This is the fixed core of a drone's lift motor, 800 a year. Datum: its underside on the motor axis, z up, in mm. It sits on a platform 72 wide in y, with holes for M4 screws from below at (±21, ±31). It carries two 28 × 8 bearings, at z = 7 to 15 and 36 to 44, with a loose spacer between their outer rings, and a wound stator of 36 bore from z = 15 to 45. The rotor's shell, 94 inside and 100 outside, starts at z = 8; its cap starts at z = 48 and sends a 16 mm nose down to the upper bearing. Three 4 mm phase leads come up side by side at x = -33, 16 wide in all. The rotor pulls up with 350 N and reacts with 17 N m. Cooling air must enter from below; rain gets in.

Both bearings must line up, so they share one bore, finished in one chucking with the seat face. That makes it a turned part; 6061-T6 is light and carries the stator's heat away. It is anodised except on the seats and threads.

Lift pushes the outer rings upward. A shoulder at z = 44, with a 24 mm opening for the cap's nose, takes those 350 N. A circlip groove, 29.4 mm across, under the lower bearing only has to hold the stack in.

The tower is 35.95 mm outside, for a bonded stator, which leaves a wall of nearly 4 mm round the bearings. A 42 mm step sets the stator's height.

The flange is 96 mm across and 6 mm thick, 2 mm below the turning shell. It is tapped for the four M4 screws: 17 N m at 37.4 mm radius is 114 N each. Two 16 mm holes at y = ±34 reach past the platform's edges and let air in, and a 22 mm wide notch passes the leads.

The model, in CadQuery:

```python
"""Motor base."""

import cadquery as cq

BOND = 0.1  # half of it comes off the tower's diameter, for the stator's bond
MOTOR_SCREWS = [(x, y) for x in (-21, 21) for y in (-31, 31)]
PHASE_NOTCH, PHASE_NOTCH_R = 22, 30
BASE_D = 96
BASE_T = 6
TOWER_D = 36
TOWER_H = 46
STATOR_AT = 15
BEARING_D = 28
BEARING_W = 8
BEARING_AT = (7, 36)
CIRCLIP_D = 29.4
CIRCLIP_T = 1.2


def turned(profile):
    """A half section (radius, z), revolved about z."""
    return cq.Workplane("XZ").polyline(profile).close().revolve(360, (0, 0, 0), (0, 1, 0))


BEARING_TOP, CLIP_LOW = BEARING_AT[1] + BEARING_W, BEARING_AT[0] - CIRCLIP_T - 0.1
BASE_OUTSIDE = [(BASE_D / 2 - 0.5, 0), (BASE_D / 2, 0.5), (BASE_D / 2, BASE_T), (21, BASE_T), (21, STATOR_AT), ((TOWER_D - BOND / 2) / 2, STATOR_AT),
                ((TOWER_D - BOND / 2) / 2, TOWER_H - 0.6), (TOWER_D / 2 - 0.6, TOWER_H)]
BASE_INSIDE = [(12, TOWER_H), (12, BEARING_TOP), (BEARING_D / 2, BEARING_TOP), (BEARING_D / 2, BEARING_AT[0]), (CIRCLIP_D / 2, BEARING_AT[0]), (CIRCLIP_D / 2, CLIP_LOW),
               (BEARING_D / 2, CLIP_LOW), (BEARING_D / 2, 0.6), (BEARING_D / 2 + 0.6, 0)]
BASE_VENTS = [(0, -34), (0, 34)]  # cooling air comes in here

base = turned(BASE_OUTSIDE + BASE_INSIDE)
for places, d in ((MOTOR_SCREWS, 4), (BASE_VENTS, 16)):
    base = base.cut(cq.Workplane("XY").pushPoints(places).circle(d / 2).extrude(BASE_T))

notch = (
    cq.Workplane("XY")
    .center(-PHASE_NOTCH_R - 15, 0)
    .rect(30, PHASE_NOTCH)
    .extrude(BASE_T)
    .edges("|Z")
    .fillet(5.5)
)
base = base.cut(notch)

result = base
```
